This part joins a robot's carriage to the guide blocks on which its cross arm slides; 200 a year.

Datum: middle of the carriage, rear edge of its top face; X to the right seen from the front, Y forward, Z up. These axes are left-handed: for CAD, reverse the sign of Y.

- Carriage: top 90 mm wide, Y 0 to 20; M4 threads at X ±38, Y 5 and 15.
- Two guide blocks, 27 x 35 mm: undersides at Z 20, centres at X -13, Y 48 and 88; M3 threads 20 mm apart in X, 15 in Y.
- Belt, 6 mm wide: clamp the run at X 15.1 to 16.5, Z 16 to 22. The return run at X 1.5 to 2.9 passes free.
- A light barrier at X 9 needs a 1.5 mm flag to Z 28, with its front edge at Y 80.
- Above Z 8, stay within X ±27.5: the arm's walls pass there, out to X ±30. Only the M4 heads may stand outside them.
- Load: 38 N down and 7 N m tipping forward at Y 68. The needle is at Y 380.

The blocks sit ahead of the carriage, so the part is a short cantilever, and its tilt is magnified at the needle. The base is a 6 mm plate, 90 by 106 mm, which stays below the arm's walls.

A pad rises 14 mm to the guide blocks. Their M3 screws enter from below through counterbores. Behind the pad, a rib 53 mm wide and 8 mm high runs back over the carriage. Without it, 12.5 mm of bare plate would bend and drop the needle about 0.3 mm; the rib cuts that to about a tenth. It leaves the M4 heads free at both sides.

The belt post has a bed at X 15.4. A plate screwed to its side squeezes the 1.4 mm belt into 1.1 mm. The sensor's flag grows from the same post, so it needs no adjustment.

Pads at several heights, all true to each other, call for milling from one block, in three set-ups: top, underside and the side with the clamp's threads.

The part in FreeCAD (millimetres):

```python
"""Y saddle. The brief's datum lies here at (0, 114, 92), and Y runs to the rear."""

import FreeCAD as App
import Part
from FreeCAD import Vector


def about(middle, width):
    return middle - width / 2, middle + width / 2


def grid(us, vs):
    return tuple((u, v) for u in us for v in vs)


BRACKET = 2.28
PITCH = {3: 0.5}
CLEARANCE = {3: 3.4, 4: 4.5}
X, Z = Vector(1, 0, 0), Vector(0, 0, 1)
PULLEY_R = 6.1
BELT_T, BELT_W, BELT_PLANE = 1.4, 6, 14  # the belt's middle plane, from the motor's face
BELT_OUT, BELT_SQUEEZE = PULLEY_R + BELT_T, 0.3
CLAMP_HOLES = about(0, 11)
CLAMP_REACH = 7
MGN12_BLOCK_W, MGN12_BLOCK_L, MGN12_HEIGHT = 27, 35, 13
MGN12_HOLES = grid(about(0, 15), about(0, 20))
CARRIAGE_W = 90
RISER = (94, 114)
Y_TRAVEL = 210
ARM_WEB = (125, 130)
SADDLE_Z, SADDLE_FRONT, SADDLE_RIB = (92, 98), 8, (53, 66, 106)  # the rib: width, front and top
Y_RAIL_X = -13
Y_BLOCKS = about(46, 40)
Y_BELT_X = 9
Y_SWEEP = (Y_BLOCKS[0] - MGN12_BLOCK_L / 2, Y_BLOCKS[1] + MGN12_BLOCK_L / 2 + Y_TRAVEL)
Y_BELT_Z = ARM_WEB[0] - BELT_PLANE
Y_BOSS = (34, 58)


def uprights(solid):
    return [e for e in solid.Edges if e.BoundBox.ZLength > 1]


def block(xs, ys, zs, radius=0):
    solid = Part.makeBox(xs[1] - xs[0], ys[1] - ys[0], zs[1] - zs[0], Vector(xs[0], ys[0], zs[0]))
    return solid.makeFillet(radius, uprights(solid)) if radius else solid


def tapped_hole(d, depth, point, way):
    """A blind tapped hole: thread, tap drill and drill point."""
    core, floor = (d - PITCH[d]) / 2, depth + 2 * PITCH[d]
    thread = Part.makeCylinder(d / 2, depth, point, way)
    drill = Part.makeCylinder(core, floor - depth, point + way * depth, way)
    tip = Part.makeCone(core, 0, 0.6 * core, point + way * floor, way)
    return thread.multiFuse([drill, tip])


top, boss = SADDLE_Z[1], (Y_BELT_X - 2.5, Y_BELT_X + PULLEY_R + BELT_SQUEEZE)
rib, front, rib_top = SADDLE_RIB[0] / 2, SADDLE_RIB[1], SADDLE_RIB[2]
seat = Y_RAIL_X + MGN12_BLOCK_W / 2

plate = block(about(0, CARRIAGE_W), (SADDLE_FRONT, RISER[1]), SADDLE_Z, 4)
rail_seat = block(
    about(Y_RAIL_X, MGN12_BLOCK_W),
    (Y_SWEEP[0] + 2, Y_SWEEP[1] - Y_TRAVEL - 2),
    (top, ARM_WEB[0] - MGN12_HEIGHT),
    3,
)

corners = [(-rib, front - 6), (seat, front - 6), (seat, front), (rib, front), (rib, RISER[1]), (-rib, RISER[1])]
outline = Part.makePolygon([Vector(x, y, top) for x, y in corners + corners[:1]])
rear_rib = Part.Face(outline).extrude(Z * (rib_top - top))
rear_rib = rear_rib.makeFillet(3, [e for e in uprights(rear_rib) if e.CenterOfMass.y > front - 1])

saddle = plate.multiFuse([
    rail_seat,
    rear_rib,
    block((boss[0], Y_BELT_X + BELT_OUT), Y_BOSS, (top, Y_BELT_Z - BELT_W / 2 - 0.5)),
    block(boss, Y_BOSS, (top, Y_BELT_Z + BELT_W / 2)),
    block(about(Y_BELT_X, 1.5), Y_BOSS, (top, ARM_WEB[0] - 5)),
]).removeSplitter()

holes = []

# M3x16 cap screws into the Y blocks, counterbored from below
level = SADDLE_Z[0] + 7.5
for y in Y_BLOCKS:
    for u, v in MGN12_HOLES:
        centre = Vector(Y_RAIL_X + v, y + u, level)
        shank = Part.makeCylinder(CLEARANCE[3] / 2, 16, centre, Z)
        head = Part.makeCylinder((1.5 * 3 + 1.5) / 2, 8, centre, -Z)
        holes.append(shank.fuse(head))

# M4x14 cap screws into the riser
for x, y in grid(about(0, 76), (RISER[0] + 5, RISER[1] - 5)):
    holes.append(Part.makeCylinder(CLEARANCE[4] / 2, 14, Vector(x, y, top), -Z))

# M3x8 button screws of the belt clamp
for y in CLAMP_HOLES:
    point = Vector(Y_BELT_X + BELT_OUT + BRACKET, sum(Y_BOSS) / 2 + y, Y_BELT_Z - CLAMP_REACH)
    holes.append(tapped_hole(3, 8 + 1.5 * PITCH[3], point, -X))

result = saddle.cut(holes).removeSplitter()
Part.show(result)
```
